- The working end of a bender's lever: it turns on an upright pin and carries a forming die on another.
- Datum: the end pivot axis, x = 0, with x towards the hand.
- Pins are 14.6 mm. Positions are needed at x = 0 and every 20 mm from x = 33 to 133, and any of them may serve as the pivot. A 10.5 mm hole is needed too, through both legs at x = 16.5.
- It swings between fixed jaws that can close to 70 mm.
- Inside, it must take 50 mm bar on edge and dies 44 mm tall.
- A fixed column, 22 mm across, stands 135 mm from the pivot. With the pivot at x = 93, both ends must pass inside it.
- A 30 mm steel tube is joined for good to the outer end at mid-height. The hand pulls 400 N sideways at x = 1,019.
- Used among oil and scale; 3,000 a year.

Height is fixed from both sides: under 70 mm outside and over 50 mm inside. A strap of 8 mm S355 bent into a U gives 69.5 and 53.5 mm. It is laser-cut, bent, welded to the tube, drilled through both legs together and painted.

Its crown lies at x = 205. With the pivot at x = 93 the crown sweeps at about 114 mm, inside the column's face at 124 mm. The rounded tail reaches 110 mm.

The strap is 44 mm wide. At the x = 53 hole the pull gives 386 N m over two legs, or 78 MPa. The crown works harder: the tube twists each half of it, at about 170 MPa in shear where the tube ends, against roughly 205 MPa at yield. That place needs a proof test.

CAD program (FreeCAD, mm):

```python
"""Arm yoke."""

import math

import FreeCAD as App
import Part
from FreeCAD import Vector

STRAP_T, STRAP_W, YOKE_L = 8, 44, 205
TIP_R, TAPER_L, TAPER_R = 17, 30, 150
PIN_HOLE, FIRST_HOLE, HOLE_PITCH = 15, 33, 20
SMALL_HOLE, SMALL_X = 10.5, 16.5
ARM_H, ARM_HOLES = 69.5, 6  # it swings between the fixed jaws, which can close to 70
HOLE_X = [FIRST_HOLE + i * HOLE_PITCH for i in range(ARM_HOLES)]


def polar(r, angle):
    return r * math.cos(math.radians(angle)), r * math.sin(math.radians(angle))


def pin_holes(count):
    """(x, diameter) of the holes that run in line through both legs of a yoke."""
    return [(0, PIN_HOLE), (SMALL_X, SMALL_HOLE), *[(x, PIN_HOLE) for x in HOLE_X[:count]]]


ARM_DRILLED = pin_holes(ARM_HOLES)


def yoke_leg(length):
    """A yoke's leg, tapering to a round tip about the end hole."""
    half = STRAP_W / 2
    taper = math.degrees(math.atan2(half, TAPER_L) - math.asin(TIP_R / math.hypot(TAPER_L, half)))
    x, y = polar(TIP_R, 90 + taper)
    sides = Part.makePolygon([
        Vector(x, -y, 0),
        Vector(TAPER_L, -half, 0),
        Vector(length, -half, 0),
        Vector(length, half, 0),
        Vector(TAPER_L, half, 0),
        Vector(x, y, 0),
    ])
    tip = Part.Arc(Vector(x, y, 0), Vector(-TIP_R, 0, 0), Vector(x, -y, 0)).toShape()
    leg = Part.Face(Part.Wire(sides.Edges + [tip])).extrude(Vector(0, 0, STRAP_T))
    corners = [e for e in leg.Edges if all(abs(v.X - TAPER_L) < 1e-6 for v in e.Vertexes)]
    return leg.makeFillet(TAPER_R, corners)


height = ARM_H
holes = ARM_DRILLED

bend_x = YOKE_L - height / 2
leg = yoke_leg(bend_x)
section = Part.Face(Part.makePolygon([
    Vector(bend_x, -STRAP_W / 2, 0),
    Vector(bend_x, STRAP_W / 2, 0),
    Vector(bend_x, STRAP_W / 2, STRAP_T),
    Vector(bend_x, -STRAP_W / 2, STRAP_T),
    Vector(bend_x, -STRAP_W / 2, 0),
]))
bend = section.revolve(Vector(bend_x, 0, height / 2), Vector(0, -1, 0), 180)
strap = leg.multiFuse([bend, leg.translated(Vector(0, 0, height - STRAP_T))]).removeSplitter()
for x, d in holes:
    strap = strap.cut(Part.makeCylinder(d / 2, height, Vector(x, 0, 0)))

result = strap
Part.show(result)
```
